- Purpose: close the magnetic circuit behind the magnets of a small outer-rotor motor, and hold them in as it spins.
- Fourteen magnets are bonded inside, alternating in polarity. Their outer faces lie on a 26.04 mm circle; each is 3.9 mm wide, 6.2 mm long and 0.24 g.
- Heights from the motor's mounting face: magnets from 5.9 to 12.1 mm. A cap with a 26.07 mm spigot enters from above, and its shoulder rests at 13 mm.
- Wires pass beneath, so nothing below 5 mm.
- At most 30 mm across.
- 30,000 rpm, outdoors.
- 8,000 needed each year.

Magnetic flux sets the wall here. Half of each magnet's flux turns sideways into the ring: 1.95 x 6.2 mm at about 1.15 T, through a wall of 1.15 x 7.2 mm, is 1.7 T. Mild steel still carries that well, and a thinner wall would push it toward saturation. Aluminium would hold the magnets but carry no flux.

Strength is no issue. At 30,000 rpm each magnet presses outward with about 29 N. Together with the ring's own mass that makes some 22 MPa of hoop stress, against a yield of 235.

The bore is 26.1 mm, which leaves a thin glue line for magnets and cap. With the wall, the outside comes to 28.4 mm. The ring runs from 5.8 to 13 mm, so it covers the magnets fully and reaches the cap's shoulder. It is a plain ring turned from tube and blackened. Blackening alone hardly holds off rust outdoors, so the ring is oiled outside once the glue has cured, and again after flying in the wet. Oil any earlier would spoil the bond.

The model, in OpenSCAD:

```openscad
// Flux ring.

$fn = 192;

BELL_D = 28.4;
RING_Z = 5.8;
RIM_Z = 13;
RING_BORE = 26.1;  // the 1.15 wall carries the magnets' flux under 1.7 T

translate([0, 0, RING_Z])
    linear_extrude(RIM_Z - RING_Z)
        difference() {
            circle(d = BELL_D);
            circle(d = RING_BORE);
        }
```
